A finger drive is slid onto the hand splint from the elbow side, set lengthwise and locked. We need the bracket it slides on.

Datum: centre of the mounting pattern, on the mounting plane; x to the fingers, z up.
1. Mounting: M3 threads at x = ±6.05, y = ±6. A wire under the plane needs clamping down.
2. A cover leaves an opening 26.8 mm wide, from x = −12.5 toward the elbow. Over the screws its ceiling is 4 mm above the mounting plane.
3. The drive's clamp block is 26 mm long. It has a 5.7 mm wide neck, with a groove 3.3 mm high on each side.
4. The upper grip face passes through x = −21, z = 8.87 and rises 7° toward the elbow.
5. The block's centre must lock anywhere from x = −65 to −45, and come off at the elbow end.
6. Load: 2.8 N·m of bending at the block's front end in use, and 5.3 N·m if the drive's controller fails, when a lasting bend is allowed.

Volume: 1,000 a year. Fitted by feel, often by hurried staff.

The block has to come off at one end, so the slot must be open: a two-pronged fork. Laser-cut sheet, bent twice, gives that without a mould, and 5052-H32 bends without cracking.

Sheet of 3 mm suits the 3.3 mm grooves. The blade is 26 mm wide with a 6 mm slot, 53 mm long, which leaves two 10 mm prongs. Together they have 30 mm³, so 2.8 N·m makes 93 MPa, just under half the sheet's yield. The 5.3 N·m of a failure makes 177 MPa, close to yield, and may leave a bend.

A 38° riser lifts the blade off the foot. The foot widens to 38 mm only 3 mm past the bend, so the press brake bends a plain strip. Countersunk holes keep the screw heads flush.

The tips are rounded to 3.5 mm and bevelled at 30° on both faces, so that they find the grooves by feel. Anodising protects the sliding faces.

The model, in CadQuery:

```python
"""Fork. It is drawn in the splint's frame: the centre of the mounting pattern, on the mounting plane, lies at x = 245, z = 3."""

import math
import cadquery as cq

M3_CLEAR = 3.4
SUNK_HEAD = 6.72
INSERT_BOSS = 8.0
STAY_D = 4.0
STAY_Z = 1.0
STAY_END_X = 245
STAY_TOP = STAY_Z + STAY_D / 2
FORK_T, FORK_W, FORK_SLOT, FORK_R, FORK_TIP_R = 3.0, 26, 6, 3, 3.5
FORK_RISE, FORK_TILT, FORK_RISER, FORK_BLADE, FORK_SLOT_L = 38, 7, 6.5, 60, 53
FORK_BEVEL, FORK_BEVEL_ANGLE = 0.9, 30  # on both faces of the tips, to lead them into the clamp block
FOOT_FROM, FOOT_TO, FOOT_W, FOOT_WING = 234, 256, 38, 3
FOOT_PLAY = 0.1
FOOT_HOLES = [(STAY_END_X + dx * (STAY_D + INSERT_BOSS + FOOT_PLAY) / 2, dy) for dx in (-1, 1) for dy in (-6, 6)]


def slope(angle):
    return math.tan(math.radians(angle))


def polar(radius, angle, centre):
    return (centre[0] + radius * math.cos(math.radians(angle)), centre[1] + radius * math.sin(math.radians(angle)))


# Centres of the two bends, in the side view (x, z)
FORK_HEEL = (FOOT_FROM, STAY_TOP + FORK_T + FORK_R)
FORK_CREST = polar(2 * FORK_R + FORK_T, -90 - FORK_RISE, polar(FORK_RISER, 180 - FORK_RISE, FORK_HEEL))
BLADE_ROOT = polar(FORK_R + FORK_T, 90 - FORK_TILT, FORK_CREST)
BLADE_UNDER = polar(FORK_R, 90 - FORK_TILT, FORK_CREST)
BLADE_ORIGIN = (BLADE_ROOT[0], 0, BLADE_ROOT[1])
BLADE_DIR = (1, 0, -slope(FORK_TILT))
BLADE = cq.Plane(origin=BLADE_ORIGIN, xDir=BLADE_DIR, normal=(slope(FORK_TILT), 0, 1))
BLADE_SIDE = cq.Plane(origin=BLADE_ORIGIN, xDir=BLADE_DIR, normal=(0, -1, 0))

crest_mid = 90 - (FORK_TILT + FORK_RISE) / 2
crest_end = 90 - FORK_RISE
heel_start = -90 - FORK_RISE
heel_mid = -90 - FORK_RISE / 2

# The bent strip: along its top to the foot, and back along its underside
fork = (
    cq.Workplane("XZ")
    .moveTo(*polar(FORK_BLADE, 180 - FORK_TILT, BLADE_ROOT))
    .lineTo(*BLADE_ROOT)
    .threePointArc(polar(FORK_R + FORK_T, crest_mid, FORK_CREST), polar(FORK_R + FORK_T, crest_end, FORK_CREST))
    .lineTo(*polar(FORK_R, heel_start, FORK_HEEL))
    .threePointArc(polar(FORK_R, heel_mid, FORK_HEEL), (FOOT_FROM, STAY_TOP + FORK_T))
    .lineTo(FOOT_TO, STAY_TOP + FORK_T)
    .lineTo(FOOT_TO, STAY_TOP)
    .lineTo(FOOT_FROM, STAY_TOP)
    .threePointArc(polar(FORK_R + FORK_T, heel_mid, FORK_HEEL), polar(FORK_R + FORK_T, heel_start, FORK_HEEL))
    .lineTo(*polar(FORK_R, crest_end, FORK_CREST))
    .threePointArc(polar(FORK_R, crest_mid, FORK_CREST), BLADE_UNDER)
    .lineTo(*polar(FORK_BLADE, 180 - FORK_TILT, BLADE_UNDER))
    .close()
    .extrude(FORK_W / 2, both=True)
)

foot = (
    cq.Workplane("XY", origin=((FOOT_FROM + FOOT_WING + FOOT_TO) / 2, 0, STAY_TOP))
    .rect(FOOT_TO - FOOT_FROM - FOOT_WING, FOOT_W)
    .extrude(FORK_T)
    .edges("|Z")
    .fillet(3)
)
fork = fork.union(foot)

slot = (
    cq.Workplane(BLADE)
    .center(-FORK_BLADE, 0)
    .slot2D(2 * FORK_SLOT_L, FORK_SLOT)
    .extrude(2 * FORK_T, both=True)
)
fork = fork.cut(slot)
fork = fork.faces("<X").edges("not |Y").fillet(FORK_TIP_R)

for face, out in ((0, 1), (-FORK_T, -1)):
    edge = (-FORK_BLADE, face - out * FORK_BEVEL)
    bevel = [polar(-1, out * FORK_BEVEL_ANGLE, edge), polar(FORK_T, out * FORK_BEVEL_ANGLE, edge), (edge[0] - 1, face + out)]
    fork = fork.cut(cq.Workplane(BLADE_SIDE).polyline(bevel).close().extrude(FORK_W, both=True))

fork = (
    fork.copyWorkplane(cq.Workplane("XY", origin=(0, 0, STAY_TOP + FORK_T)))
    .pushPoints(FOOT_HOLES)
    .cskHole(M3_CLEAR, SUNK_HEAD, 90)
)

result = fork
```
